The deck of a waterproof servo carries gears above and the motor below; 15,000 are needed a year, from a shop whose moulds have no side slides. Taking x from the middle of the 62 × 30 mm body and z from the floor of the case's recess (59 × 27 mm, 2.7 deep), the motor hangs at x -14.5 by a 6.4 mm boss and screws at y ±8.5, with a 5.9 mm pinion up to z 5.7 that drives a 22.9 mm wheel at x -0.9, z 3.4 to 5.4, whose pin stands in a 4.5 mm bush. Above the motor a gear, bored 10.2 mm from z 5.7, turns on a pin with a 2 mm stub seated at z 10.7; at x 15.8 a 10 × 4 mm bearing bore at z 7.7 brings 280 N, over a sensor with a 5.7 mm pilot and 2.2 mm screws at y ±9.5; and four 2.5 mm screws pass on 54.4 × 22.4 mm. The top cover meets the deck at z 5.9 on a 0.8 mm sealing cord, and a 1.5 mm dowel at x 5.9, y 11.6 clocks it. Below, a gasket with a bead 0.8 mm wide and 1.9 mm high seals the 0.8 mm gap between the deck and the case's rim.

So many seats at fixed distances belong in one piece, injection moulded in PA6-GF30. Everything draws along the shafts.

A 9.4 mm tower stands over the motor pinion and reaches into the hollow gear with 0.4 mm to spare all round. It must be open toward the wheel. Without a slide, the mould's halves shut on each other there, on a flat that leans 3°. The motor's bore is 6.42 mm at its mouth and narrows by its draft, so it centres the boss and still lets the pinion through.

The bearing's boss is 11.2 mm across. At its root, 280 N × 6.8 mm over a section modulus of 128 mm³ gives 15 MPa, a little more where the wheel's room bites into it. Ribs brace it. Twelve small crush ribs on the spigot take up the scatter of the moulding. The floor is 1.8 mm thick, with 1.1 mm ribs below.

CAD program (CadQuery, mm):

```python
"""Gear deck. z = 0 is the servo's underside; the floor of the case's recess, from which the brief measures, is at Z_SEAT = 33.5."""

import math
import cadquery as cq

LENGTH = 62
WIDTH = 30
CORNER_R = 1.2
DRAFT = 1
FINE_DRAFT = 0.5  # bores, lugs and spigots
LEAD = 0.3  # lead-in chamfers
INSIDE_R, ROOM_CORNER_R = 0.5, 0.8  # where a moulded wall meets its floor, and the next wall
BOTTOM_H = 4
GASKET_GAP = 0.8
BEAD_LAND, BEAD_GROOVE_H = 0.5, 0.6  # land outside the case gasket's groove, and the groove's depth
CASE_H = 31.4
DECK_BAND = 2.4
Z_CASE = BOTTOM_H + GASKET_GAP
Z_CASE_TOP = Z_CASE + CASE_H
Z_BAND = Z_CASE_TOP + GASKET_GAP
Z_SEAM = Z_BAND + DECK_BAND
MOST_TIP_SHIFT = 0.45  # tips are turned no higher, so that they keep their land
FIRST_WHEEL = (0.4, 56, -0.4, 0.08)
FIRST_FACE = 2
SECOND_FACE = 2.5
OUTPUT_FACE = 6
OUTPUT_CENTRES = 16.7
MOTOR_CENTRES = 13.6
X_OUTPUT = 15.8
X_MIDDLE = X_OUTPUT - OUTPUT_CENTRES
X_MOTOR = X_MIDDLE - MOTOR_CENTRES
CASE_RIM = 1.5  # left round the milled registers
REGISTER_R = 2.2
TOP_REGISTER = 2.7
PLUG_PLAY = 0.1  # a side
PLUG_INSET = CASE_RIM + PLUG_PLAY
Z_SEAT = Z_CASE_TOP - TOP_REGISTER
SCREW_INSET = 3.8
SCREW_CLEAR = 2.7
SCREW_BOSS_D = 4.9
SCREW_PLACES = [(sx * (LENGTH / 2 - SCREW_INSET), sy * (WIDTH / 2 - SCREW_INSET)) for sx in (-1, 1) for sy in (-1, 1)]
PIN_STUB_D, PIN_STUB_L, PIN_GRIP = 2, 3.5, 0.02
BUSH_SEAT_D = 4.5
BUSH_L = 2.3
BUSH_BOSS_D = 7.5
SHIM_T = 0.2
GEAR_GAP = 0.3  # between wheels that overlap
DECK_FLOOR = 1.8
DECK_RIB_H, DECK_RIB_W = 1.1, 1.3
DECK_RIM = 2.8
DECK_LIP_H = 1.2
SEAL_LAND = 0.6
SEAL_GROOVE_W = 1
SEAL_GROOVE_H = 0.62
SEAL_R = 1.8
TOWER_D, TOWER_ROOF, TOWER_BOSS_D, TOWER_FLAT = 9.4, 1.4, 5.6, 2
SENSOR_BOSS_D, SENSOR_BORE, WHEEL_ROOM = 11.2, 5.8, 0.2
MOTOR_SEAT_PLAY = 0.02  # at its mouth; the draft closes it on the motor's boss
Z_UNDER = Z_SEAT + DECK_RIB_H
Z_FLOOR = Z_UNDER + DECK_FLOOR
Z_LIP = Z_SEAM + DECK_LIP_H
DOWEL_D, DOWEL_L, DOWEL_GRIP, DOWEL_BOSS_D = 1.5, 8, 0.015, 3.6
DOWEL_X, DOWEL_Y = 5.9, 11.6
Z_DOWEL = Z_LIP - DOWEL_L / 2
Z_DECK_BUSH = Z_FLOOR + GEAR_GAP - BUSH_L
Z_FIRST = Z_DECK_BUSH + BUSH_L + SHIM_T
Z_SECOND = Z_FIRST + FIRST_FACE + GEAR_GAP
FIRST_PINION_FACE = SECOND_FACE + 0.4
Z_THIRD = Z_FIRST + FIRST_FACE + FIRST_PINION_FACE + SHIM_T
THIRD_PINION_FACE = OUTPUT_FACE + 0.5
Z_OUTPUT = Z_THIRD + THIRD_PINION_FACE - GEAR_GAP - OUTPUT_FACE
BELL_DEPTH = 5.2
Z_TOWER_TOP = Z_SECOND + BELL_DEPTH - SHIM_T
Z_TOWER_ROOF = Z_SECOND + 0.4
GEAR_CHAMFER = 0.15
BEARING = (10, 15, 4)  # two 6700; of the 435 N that each bears at rest, a stall on a 25 mm horn takes 280
CRUSH, CRUSH_RELIEF, CRUSH_R, CRUSH_RIBS = 0.045, 0.05, 1, 12  # ribs that take up the scatter of moulded seats
HUB_H = 1
Z_LOWER_BEARING = Z_OUTPUT - HUB_H
SHUT_OFF = 3
MOTOR_BOSS_D = 6.4
MOTOR_SCREW_Y = 8.5
Z_MOTOR_SCREW = Z_FLOOR + 0.3
POT_EAR_Y = 9.5
POT_EAR_W = 4.6
POT_SCREW_L = 6.5
POT_SCREW_PILOT = 1.75


def tan(degrees):
    return math.tan(math.radians(degrees))


def above(z):
    """A workplane at height z that faces up."""
    return cq.Workplane("XY", origin=(0, 0, z))


def below(z):
    """A workplane at height z that faces down; its own y axis points to -y."""
    return cq.Workplane(cq.Plane(origin=(0, 0, z), xDir=(1, 0, 0), normal=(0, 0, -1)))


def outline(plane, inset=0.0, radius=CORNER_R):
    """The servo's plan, drawn in by inset all round."""
    plan = cq.Sketch().rect(LENGTH - 2 * inset, WIDTH - 2 * inset).vertices().fillet(radius)
    return plane.placeSketch(plan)


def drafted(plan, z, z_end, angle=DRAFT):
    """A prism on a plan at height z, with its sides leaning inward by the draft up or down to z_end."""
    return cq.Solid.makeLoft([plan(z, 0), plan(z_end, abs(z_end - z) * tan(angle))], True)


def hollow(plan, z, z_floor):
    """A moulded room on a plan: drafted, and rounded where its walls meet its floor."""
    room = cq.Workplane(obj=drafted(plan, z, z_floor))
    return room.faces(">Z" if z_floor > z else "<Z").edges().fillet(INSIDE_R)


def discs(plane, d, places):
    return plane.pushPoints(places).circle(d / 2)


def dowel_boss(z, lean):
    """Grows out of the long wall on the +y side, and ends in it"""
    r = DOWEL_BOSS_D / 2 - lean
    end = WIDTH / 2 - lip_inset - LEAD - lean
    return (
        above(z)
        .moveTo(DOWEL_X + r, DOWEL_Y)
        .lineTo(DOWEL_X + r, end)
        .lineTo(DOWEL_X - r, end)
        .lineTo(DOWEL_X - r, DOWEL_Y)
        .tangentArcPoint((DOWEL_X + r, DOWEL_Y), relative=False)
        .close()
        .val()
    )


def room_plan(z, lean):
    """The room inside the deck's rim, less the four screw bosses that grow out of its corners."""
    x, y = LENGTH / 2 - DECK_RIM - lean, WIDTH / 2 - DECK_RIM - lean
    boss_x = LENGTH / 2 - SCREW_INSET - SCREW_BOSS_D / 2 - lean
    boss_y = WIDTH / 2 - SCREW_INSET - SCREW_BOSS_D / 2 - lean
    r, boss_r = ROOM_CORNER_R - lean, SCREW_BOSS_D / 2 + lean
    # ends of the lines and arcs, in turn
    quarter = [(x, boss_y - r), (x - r, boss_y), (boss_x + boss_r, boss_y), (boss_x, boss_y + boss_r), (boss_x, y - r), (boss_x - r, y)]
    points = (
        quarter
        + [(-px, py) for px, py in reversed(quarter)]
        + [(-px, -py) for px, py in quarter]
        + [(px, -py) for px, py in reversed(quarter)]
    )
    plan = above(z).moveTo(*points[-1])
    for line_end, arc_end in zip(points[::2], points[1::2]):
        plan = plan.lineTo(*line_end).tangentArcPoint(arc_end, relative=False)
    return plan.close().val()


def lead_in(x, y, z, d, way, size=LEAD):
    """The cone that chamfers the mouth of a hole at height z; the hole runs up (way 1) or down (-1) from there."""
    return cq.Workplane(obj=cq.Solid.makeCone(d / 2 + size, d / 2 - size, 2 * size, cq.Vector(x, y, z), cq.Vector(0, 0, way)))


def tip_d(gear):
    module, count, shift, _ = gear
    return module * (count + 2 + 2 * min(shift, MOST_TIP_SHIFT))


def tower_flat():
    """The room that the first wheel takes from the tower. The mould's halves shut on each other across the window, so the flat leans more there"""
    x = X_MOTOR + TOWER_FLAT
    foot, head = x + (Z_TOWER_ROOF - Z_FLOOR) * tan(SHUT_OFF), x - (Z_TOWER_TOP - Z_TOWER_ROOF) * tan(FINE_DRAFT)
    return (
        cq.Workplane("XZ")
        .polyline([(foot, Z_FLOOR), (X_MIDDLE, Z_FLOOR), (X_MIDDLE, Z_TOWER_TOP), (head, Z_TOWER_TOP), (x, Z_TOWER_ROOF)])
        .close()
        .extrude(TOWER_D, both=True)
    )


lip_inset = SEAL_LAND + SEAL_GROOVE_W
motor_screws = [(X_MOTOR, side * MOTOR_SCREW_Y) for side in (-1, 1)]
pot_screws = [(X_OUTPUT, side * POT_EAR_Y) for side in (-1, 1)]

# stands over the motor pinion, open toward the first wheel, and carries the second gear's pin
tower = (
    discs(above(Z_FLOOR), TOWER_D, [(X_MOTOR, 0)])
    .extrude(Z_TOWER_ROOF + TOWER_ROOF - Z_FLOOR, taper=DRAFT)
    .union(discs(above(Z_TOWER_ROOF), TOWER_BOSS_D, [(X_MOTOR, 0)]).extrude(Z_TOWER_TOP - Z_TOWER_ROOF, taper=DRAFT))
    .cut(tower_flat())
)

post_h = Z_LOWER_BEARING - Z_FLOOR
wheel_r = tip_d(FIRST_WHEEL) / 2 + WHEEL_ROOM
wheel_room = cq.Solid.makeCone(wheel_r, wheel_r + post_h * tan(DRAFT), post_h, cq.Vector(X_MIDDLE, 0, Z_FLOOR))
post = (
    discs(above(Z_FLOOR), SENSOR_BOSS_D, [(X_OUTPUT, 0)])
    .extrude(post_h, taper=DRAFT)
    .cut(cq.Workplane(obj=wheel_room))
)

plug = (
    outline(below(Z_BAND), PLUG_INSET, REGISTER_R)
    .extrude(Z_BAND - Z_SEAT, taper=FINE_DRAFT)
    .faces("<Z")
    .edges()
    .chamfer(LEAD)
)
# the ring between the plug and the land outside it
gasket_groove = (
    outline(above(Z_BAND), BEAD_LAND, REGISTER_R + PLUG_INSET - BEAD_LAND)
    .extrude(BEAD_GROOVE_H)
    .cut(outline(above(Z_BAND), PLUG_INSET, REGISTER_R).extrude(BEAD_GROOVE_H))
)
deck = outline(above(Z_BAND)).extrude(DECK_BAND, taper=DRAFT).union(plug).cut(gasket_groove)

# groove for the cover's seal, and the lip that guides the cover between its bosses
seal_groove = (
    outline(below(Z_SEAM), SEAL_LAND, SEAL_R + SEAL_GROOVE_W / 2)
    .extrude(SEAL_GROOVE_H)
    .cut(outline(below(Z_SEAM), lip_inset, SEAL_R - SEAL_GROOVE_W / 2).extrude(SEAL_GROOVE_H))
)
clear = 2 * SCREW_INSET + SCREW_BOSS_D + 1.6
lip_plan = (
    cq.Sketch()
    .rect(LENGTH - 2 * lip_inset, WIDTH - clear)
    .rect(LENGTH - clear, WIDTH - 2 * lip_inset)
    .clean()
)
lip = above(Z_SEAM).placeSketch(lip_plan).extrude(DECK_LIP_H, taper=DRAFT).faces(">Z").edges().chamfer(LEAD)
deck = deck.cut(seal_groove).union(lip)

# tray for the gears above, ribbed hollow below
rib_plan = (
    cq.Sketch()
    .rect(LENGTH - 2 * DECK_RIM + 1, DECK_RIB_W)
    .push([(X_MOTOR, 0), (X_MIDDLE, 0), (X_OUTPUT, 0)])
    .rect(DECK_RIB_W, WIDTH - 2 * DECK_RIM + 1)
    .reset()
    .push([(X_MOTOR, 0), (X_OUTPUT, 0)])
    .circle(TOWER_D / 2)
    .reset()
    .push([(X_MIDDLE, 0)])
    .circle(BUSH_BOSS_D / 2)
    .reset()
    .push(motor_screws + pot_screws)
    .circle(POT_EAR_W / 2)
    .reset()
    .clean()
)
deck = (
    deck.cut(hollow(room_plan, Z_LIP, Z_FLOOR))
    .cut(hollow(room_plan, Z_SEAT, Z_UNDER))
    .union(above(Z_SEAT).placeSketch(rib_plan).extrude(DECK_RIB_H))
)

# seat of the dowel
deck = (
    deck.union(cq.Workplane(obj=drafted(dowel_boss, Z_FLOOR, Z_LIP, FINE_DRAFT)))
    .cut(discs(above(Z_DOWEL), DOWEL_D - DOWEL_GRIP, [(DOWEL_X, DOWEL_Y)]).extrude(Z_LIP - Z_DOWEL))
    .cut(lead_in(DOWEL_X, DOWEL_Y, Z_LIP, DOWEL_D, -1, GEAR_CHAMFER))
)

# motor seat
deck = (
    deck.union(tower)
    .cut(discs(above(Z_SEAT), MOTOR_BOSS_D + MOTOR_SEAT_PLAY, [(X_MOTOR, 0)]).extrude(Z_TOWER_ROOF - Z_SEAT, taper=FINE_DRAFT))
    .union(discs(above(Z_FLOOR), SCREW_BOSS_D + 0.4, motor_screws).extrude(Z_MOTOR_SCREW - Z_FLOOR))
    .cut(discs(above(Z_SEAT), SCREW_CLEAR + 0.2, motor_screws).extrude(Z_MOTOR_SCREW - Z_SEAT, taper=FINE_DRAFT))
    .cut(discs(below(Z_TOWER_TOP), PIN_STUB_D - PIN_GRIP, [(X_MOTOR, 0)]).extrude(PIN_STUB_L + 0.1))
    .cut(discs(below(Z_FLOOR), BUSH_SEAT_D, [(X_MIDDLE, 0)]).extrude(Z_FLOOR - Z_DECK_BUSH))
)

# boss for the lower bearing, braced by ribs through the sensor's screw bosses
cross_rib = (
    above(Z_FLOOR)
    .center(X_OUTPUT, 0)
    .rect(DECK_RIB_W, WIDTH - 2 * DECK_RIM + 0.4)
    .extrude(Z_SEAM - Z_FLOOR, taper=DRAFT)
)
end_rib = (
    above(Z_FLOOR)
    .center((X_OUTPUT + LENGTH / 2 - DECK_RIM) / 2 + 0.1, 0)
    .rect(LENGTH / 2 - DECK_RIM - X_OUTPUT + 0.2, DECK_RIB_W)
    .extrude(Z_SEAM - Z_FLOOR, taper=DRAFT)
)

# spigot that clears the bearing's ring, but for its crush ribs
spigot_h = BEARING[2] - 0.1 - 2 * LEAD
crush_ribs = (
    above(Z_LOWER_BEARING)
    .center(X_OUTPUT, 0)
    .polarArray(BEARING[0] / 2 - (CRUSH_R - CRUSH), 180 / CRUSH_RIBS, 360, CRUSH_RIBS)
    .circle(CRUSH_R)
    .extrude(spigot_h)
)
spigot = discs(above(Z_LOWER_BEARING), BEARING[0] - 2 * CRUSH_RELIEF, [(X_OUTPUT, 0)]).extrude(spigot_h).union(crush_ribs)
spigot_tip = cq.Solid.makeCone(
    BEARING[0] / 2 - CRUSH_RELIEF, BEARING[0] / 2 - LEAD, 2 * LEAD, cq.Vector(X_OUTPUT, 0, Z_LOWER_BEARING + spigot_h)
)

deck = (
    deck.union(cross_rib)
    .union(end_rib)
    .union(discs(above(Z_FLOOR), POT_EAR_W, pot_screws).extrude(Z_LOWER_BEARING - 0.4 - Z_FLOOR, taper=DRAFT))
    .union(post)
    .union(spigot)
    .union(cq.Workplane(obj=spigot_tip))
    .cut(discs(above(Z_SEAT), SENSOR_BORE, [(X_OUTPUT, 0)]).extrude(Z_LOWER_BEARING + BEARING[2] - Z_SEAT, taper=FINE_DRAFT))
    .cut(discs(above(Z_SEAT), POT_SCREW_PILOT, pot_screws).extrude(POT_SCREW_L - 0.2))
    .cut(discs(above(Z_SEAT), SCREW_CLEAR, SCREW_PLACES).extrude(Z_SEAM - Z_SEAT, taper=FINE_DRAFT))
    .cut(lead_in(X_MOTOR, 0, Z_SEAT, MOTOR_BOSS_D + MOTOR_SEAT_PLAY, 1))
    .cut(lead_in(X_OUTPUT, 0, Z_SEAT, SENSOR_BORE, 1))
    .cut(lead_in(X_MIDDLE, 0, Z_FLOOR, BUSH_SEAT_D, -1))
)

result = deck
```
